Behind the battery of a spraying drone, cables and plugs lie under and behind a cast cross member, and they need a roof against rain and spray. Heights are from the member's flat deck; y runs aft from two M3 threads in it at x ±78. The deck ends at y 20, and the battery's rear face stands at y -54. A lower tail cover meets this one 46 mm below the deck, with 2.9 mm screws coming up at (±84, 38) and (±76, 84). The shared outline has half widths of 102 at y 56 and 94 at y 92, from where it rounds to its end at y 126. Someone lifts the battery out beside it many times a day. Yearly quantity: 20,000.

The cover has to sit on the deck in front and reach 46 mm below it behind. Up to y 23 everything under deck level is therefore cut away, and aft of that it is a full half shell down to the lower cover.

It is injection-moulded in PC-ABS, tough enough for knocks from the battery, with a 2.2 mm wall. The roof rises 28 mm above the deck and closes aft in a rounded end. A wall shuts the front at y -40, which leaves 13 to 14 mm to the battery.

Two screw wells with 2 mm floors stand on the deck at x ±78 and locate the cover. Four 5.6 mm posts run down to the joint and take the lower cover's screws from below, so no screw shows on the rear part of the roof. Wells, posts and sides are all drafted along the vertical, and the mould needs no slides.

The model, in CadQuery:

```python
"""Tail top, in the drone's own frame: the deck lies at z 417.9 and its two M3 threads at y 233.9."""

import math
import cadquery as cq

SIDES = (1, -1)
DRAFT = 1.0
CLEAR = {3: 3.4}  # clearance holes
PILOT = {2.9: 2.3}  # holes for thread-forming screws
ARM_LENGTH = 658
DIHEDRAL = 1
ROTOR = (682, 662, 394)
SWEEP = 39.5
WALL = 2.2
TAIL_MID = 372
TAIL = [(192, -106, 106, 308, 444, (4, 6), TAIL_MID), (240, -108, 108, 308, 446, (4, 6), TAIL_MID), (290, -102, 102, 309, 440, (3.6, 6), TAIL_MID),
        (360, -94, 94, 311, 430, (3.2, 5), TAIL_MID)]
TAIL_DOME = 34
SEAT_LONG = 34
FRAME_HALF = 36
TAIL_POSTS = 78
TAIL_NOTCH, TAIL_BOSSES = 256.5, [(side * x, y) for side in SIDES for x, y in ((84, 272), (76, 318))]


def tan(degrees):
    return math.tan(math.radians(degrees))


def peg(x, y, d, z0, z1, draft=0.0):
    """A boss or pin that is d across at z0 and narrows toward z1 by the draft."""
    high = z1 - z0
    solid = cq.Solid.makeCone(d / 2, d / 2 - high * tan(draft), high) if draft else cq.Solid.makeCylinder(d / 2, high)
    return cq.Workplane(obj=solid.moved(cq.Plane((x, y, z0), (0.8, 0.6, 0), (0, 0, 1)).location))


def block(y0, y1, z0, z1, draft):
    """A block right across the tail from y0 to y1, whose face at y1 draws back on its way from z0 to z1 by the draft."""
    return (cq.Workplane("YZ")
            .polyline([(y0, z0), (y1, z0), (y1 - (z1 - z0) * tan(draft), z1), (y0, z1)]).close()
            .extrude(200, both=True))


def rib_line(x, y0, y1, z1, power, mid, slope):
    """The outline across X at x: y0 to y1 wide at height mid, up to z1 high.
    power: 2 an ellipse, 3 full, 6 nearly square. It leans in from mid by slope, the draft."""
    y, half, high = (y0 + y1) / 2, (y1 - y0) / 2, z1 - mid
    lean = min(slope * high, 0.6 * half)
    turns = [k * math.pi / 400 for k in range(401)]
    rise = [abs(math.sin(t)) ** (2 / power) if 0 < k < 400 else 0 for k, t in enumerate(turns)]
    fine = [cq.Vector(x, y + (half - lean * r) * math.copysign(abs(math.cos(t)) ** (2 / power), math.cos(t)), mid + high * r) for t, r in zip(turns, rise)]
    run = [0]
    for a, b in zip(fine, fine[1:]):
        run.append(run[-1] + (b - a).Length)
    points, i = [fine[0]], 0
    for k in range(1, 12):
        s = run[-1] * k / 12
        while run[i + 1] <= s:
            i += 1
        points.append(fine[i] + (fine[i + 1] - fine[i]) * ((s - run[i]) / (run[i + 1] - run[i])))
    points.append(fine[-1])
    ways = [cq.Vector(0, -lean, way * high).normalized() * (run[-1] / 12) for way in (1, -1)]
    arch = cq.Edge.makeSpline(points, tangents=ways, parameters=list(range(13)), scale=False)
    return cq.Wire.assembleEdges([arch, cq.Edge.makeLine(cq.Vector(x, y0, mid), cq.Vector(x, y1, mid))])


def rounded(s, depth):
    """Rows that close the end s with a dome over depth."""
    x, y0, y1, z0, z1, n, mid = s
    y, out = (y0 + y1) / 2, []
    for f in (1, 0.99, 0.97, 0.93, 0.87, 0.8, 0.7, 0.6, 0.5, 0.4, 0.3, 0.2, 0.12):
        out.append((x - depth * (1 - math.sqrt(1 - f * f)), y + (y0 - y) * f, y + (y1 - y) * f, mid + (z0 - mid) * f, mid + (z1 - mid) * f, n, mid))
    return out


def even(rows):
    """Rows at even steps, on curves that pass through the given ones and never overshoot them: a loft through uneven sections bulges."""
    flat = [(*r[:5], *r[5], r[6]) for r in rows]
    steps = [math.hypot(b[0] - a[0], max(abs(v - u) for u, v in zip(a[1:5], b[1:5]))) for a, b in zip(flat, flat[1:])]
    rates = [[(v - u) / h for u, v in zip(a, b)] for a, b, h in zip(flat, flat[1:], steps)]
    slopes = [rates[0], *([2 * p * q / (p + q) if p * q > 0 else 0 for p, q in zip(a, b)] for a, b in zip(rates, rates[1:])), rates[-1]]
    out, count = [], min(max(round(sum(steps) / 15), 20), 40)
    for i in range(count):
        s, k = i * sum(steps) / (count - 1), 0
        while k < len(steps) - 1 and s > steps[k]:
            s, k = s - steps[k], k + 1
        t, h = s / steps[k], steps[k]
        r = [(1 + 2 * t) * (1 - t) ** 2 * a + t * (1 - t) ** 2 * h * p + t * t * (3 - 2 * t) * b + t * t * (t - 1) * h * q
             for a, b, p, q in zip(flat[k], flat[k + 1], slopes[k], slopes[k + 1])]
        out.append((*r[:5], (r[5], r[6]), r[7]))
    return out


def tail_body(wall=0.0, past=1.0, draft=1.5):
    """The upper half of the tail, a smooth solid through its rows (x, y0, y1, z0, z1, n, mid), drawn along X and turned astern.
    With wall: the room inside, which runs past the open end and reaches 1 below mid."""
    rows = []
    for k, r in enumerate(TAIL):
        a, b = TAIL[max(k - 1, 0)], TAIL[min(k + 1, len(TAIL) - 1)]
        sides = [r[i] + wall * math.hypot(1, (b[i] - a[i]) / (b[0] - a[0])) * (1 if i % 2 else -1) for i in range(1, 5)]
        rows.append((r[0], *sides, *r[5:]))
    first = (rows[0][0] - past * bool(wall), *rows[0][1:])
    last = (rows[-1][0] - wall, *rows[-1][1:])
    rows = even([first, *rows[1:-1], *rounded(last, TAIL_DOME - wall)])

    ribs = []
    for k, (x, y0, y1, _, z1, n, mid) in enumerate(rows):
        a, b = rows[max(k - 1, 0)], rows[min(k + 1, len(rows) - 1)]
        steep = min(math.hypot(1, max(abs(b[1] - a[1]), abs(b[2] - a[2])) / (b[0] - a[0])), 4)
        ribs.append(rib_line(x, y0, y1, z1, n[0], mid - bool(wall), tan(draft) * steep))
    return cq.Workplane(obj=cq.Solid.makeLoft(ribs)).rotate((0, 0, 0), (0, 0, 1), 90)


# The rear cross member lies between its two hinge pads
pad = (cq.Location(ROTOR)
       * cq.Location((0, 0, 0), (0, 0, 1), SWEEP)
       * cq.Location((0, 0, 0), (0, 1, 0), -DIHEDRAL)
       * cq.Location((-ARM_LENGTH - SEAT_LONG, 0, 0))).toTuple()[0]
deck = pad[2] + FRAME_HALF
deck_screws = [(side * TAIL_POSTS, pad[1] + 12) for side in SIDES]
face = TAIL[0][0] + 0.5

# The room inside, less the screw wells, the bosses and the wall across the open end
room = tail_body(WALL).cut(block(face - 100, face + WALL, 360, 460, -DRAFT))
for x, y in deck_screws:
    room = room.cut(peg(x, y, 10.4, deck, deck + 110, -0.7))
for x, y in TAIL_BOSSES:
    room = room.cut(peg(x, y, 5.6, TAIL_MID, TAIL_MID + 90, -0.55))

shell = tail_body().cut(room)

# Screw wells from the outside down to the deck
for x, y in deck_screws:
    shell = shell.cut(peg(x, y, 7.2, deck + 2, deck + 110, -0.7))
    shell = shell.cut(peg(x, y, CLEAR[3], deck - 1, deck + 3))

shell = shell.cut(block(face - 100, face, 360, 460, -DRAFT))

# Pilot holes in the bosses
for x, y in TAIL_BOSSES:
    shell = shell.cut(peg(x, y, PILOT[2.9], TAIL_MID - 0.1, TAIL_MID + 11, 0.55))

# Notch in the rim, up to the deck
shell = shell.cut(block(100, TAIL_NOTCH, TAIL_MID - 2, deck, DRAFT))

result = shell
```
